On a rover's suspension, each link eye turns on a steel sleeve and needs a guard against stones that also keeps it from sliding off. Heights count from the flat side of a 38.1 mm wide upright, with the pivot as the axis. The sleeve has a flange of 22 mm, 2.5 high, a collar of 16 mm up to 6.85, and a 10 mm journal up to 19, where a screw clamps a 12 mm washer, 1.6 thick, onto it. The eye is 24 mm across and its bush, 12 mm outside, fills the heights from 6.95 to 15.95. The link is 19 mm wide, leaves toward −x and swings 16 degrees either way. Two 3 mm pins stand 6 mm out of the upright at x = 12, y = ±14. The next pivot is 57 mm above. Nothing may be clamped through the guard. Sixteen are needed a year.

The guard carries no working load, only knocks, so PETG will do, and sixteen pieces suit printing. It is a fork, 37 × 38 mm and 24 mm thick, printed standing on its closed end so that the slot needs no support.

The slot is 9.5 mm wide, 0.25 mm more than the bush on each side. It is open over the full height toward the link, which can swing freely, and a 5 mm wall closes it behind the eye.

The 12 mm washer overlaps the bush by only 1 mm all round, too little to retain it safely. So the outer cheek keeps 2.5 mm of plastic between eye and washer. But the cheek's own 10.5 mm hole would leave that washer a ledge of only 0.75 mm, and the block would be held no better than the bush. The pivot's designer is therefore asked for a large M6 washer in its place, 18 mm across and 1.6 thick, and the recess is 18.5 mm across to take it. This washer covers 3.75 mm of plastic all round, and would stop the eye even if the cheek broke. The washer's recess ends 0.3 mm below the end of the sleeve, at a height of 18.7, so that the screw clamps steel and the block stays loose. A print can err by 0.2 mm, so with only 0.1 mm of play the washer could pinch it. Two 3.5 mm holes over the pins stop it from turning.

The model, in build123d:

```python
"""Outer pivot block. A fork that guards one link's eye and keeps it on its sleeve; it lies free under the screw's washer, so nothing clamps the plastic.

z is the pivot, from the face that lies on the upright; the link leaves toward -x."""

from typing import NamedTuple
from build123d import *

LINK_IN = 27
CHANNEL = 38.1
BLOCK_IN, BLOCK_OUT, BLOCK_H, BLOCK_T = 19, 18, 38, 24  # pivot block: toward the link, away from it, height, thickness
BLOCK_PIN = (12, 14)
SPRING_PIN = (3, 10)
EYE_D = 24
BUSH_L = 9
BUSH_FLANGE = (18, 1)
FORK_PLAY = 0.25
PIVOT_D = 10
PIVOT_L = 19
WASHER_PLAY = 0.3  # under the washer; a print can err by 0.2
PIVOT_FLANGE = (22, 2.5)
PIVOT_COLLAR = 16
PIVOT_WASHER = (18, 1.6)  # large M6 washer
UP, DOWN = (0, 0, 1), (0, 0, -1)
ON_FLOOR = (Align.CENTER, Align.CENTER, Align.MIN)
SIDES = (-1, 1)


def facing(at, z, x=None):
    return Location(Plane(origin=at, x_dir=x, z_dir=z))


class Holes(NamedTuple):
    """Like holes, drilled at each point along one direction."""
    points: list
    along: tuple
    d: float
    depth: float
    tap: int = 0
    thread: float = 0
    countersink: float = 0
    reamed: bool = False


def drill(*groups):
    """Takes the holes out of the piece that is being built."""
    for h in groups:
        with Locations(*[facing(p, h.along) for p in h.points]):
            if h.thread < h.depth:
                Cylinder(h.d / 2, h.depth, align=ON_FLOOR, mode=Mode.SUBTRACT)
            if h.tap:
                Cylinder(h.tap / 2, h.thread, align=ON_FLOOR, mode=Mode.SUBTRACT)
            if h.countersink:
                Cone(h.countersink / 2, h.d / 2, (h.countersink - h.d) / 2, align=ON_FLOOR, mode=Mode.SUBTRACT)


fork = LINK_IN - CHANNEL / 2 - BUSH_FLANGE[1] - FORK_PLAY
cheek = fork + BUSH_L + 2 * FORK_PLAY
with BuildPart() as block:
    with BuildSketch():
        with Locations(((BLOCK_OUT - BLOCK_IN) / 2, 0)):
            RectangleRounded(BLOCK_IN + BLOCK_OUT, BLOCK_H, 3)
    extrude(amount=fork)
    with BuildSketch(Plane.XY.offset(fork)) as outer:
        Rectangle(BLOCK_OUT, BLOCK_H, align=(Align.MIN, Align.CENTER))
        fillet(outer.vertices().group_by(Axis.X)[-1], 3)
        with BuildLine():
            ThreePointArc((0, BLOCK_H / 2), (-BLOCK_IN, 0), (0, -BLOCK_H / 2))
            Line((0, -BLOCK_H / 2), (0, BLOCK_H / 2))
        make_face()
    extrude(amount=BLOCK_T - fork)
    chamfer(block.edges().group_by(Axis.Z)[-1], 0.8)
    with BuildSketch(Plane.XY.offset(fork)):
        Rectangle(BLOCK_IN + 1, BLOCK_H + 2, align=(Align.MAX, Align.CENTER))
        Circle(EYE_D / 2 + 1)
    extrude(amount=cheek - fork, mode=Mode.SUBTRACT)
    steps = [(PIVOT_FLANGE[0], PIVOT_FLANGE[1] + FORK_PLAY), (PIVOT_COLLAR, fork), (PIVOT_D, BLOCK_T)]
    drill(*[Holes([(0, 0, 0)], UP, d + 2 * FORK_PLAY, depth) for d, depth in steps],
          Holes([(0, 0, BLOCK_T)], DOWN, PIVOT_WASHER[0] + 2 * FORK_PLAY, BLOCK_T - PIVOT_L + WASHER_PLAY),
          Holes([(BLOCK_PIN[0], s * BLOCK_PIN[1], 0) for s in SIDES], UP, SPRING_PIN[0] + 2 * FORK_PLAY, BLOCK_T))

result = block.part
```
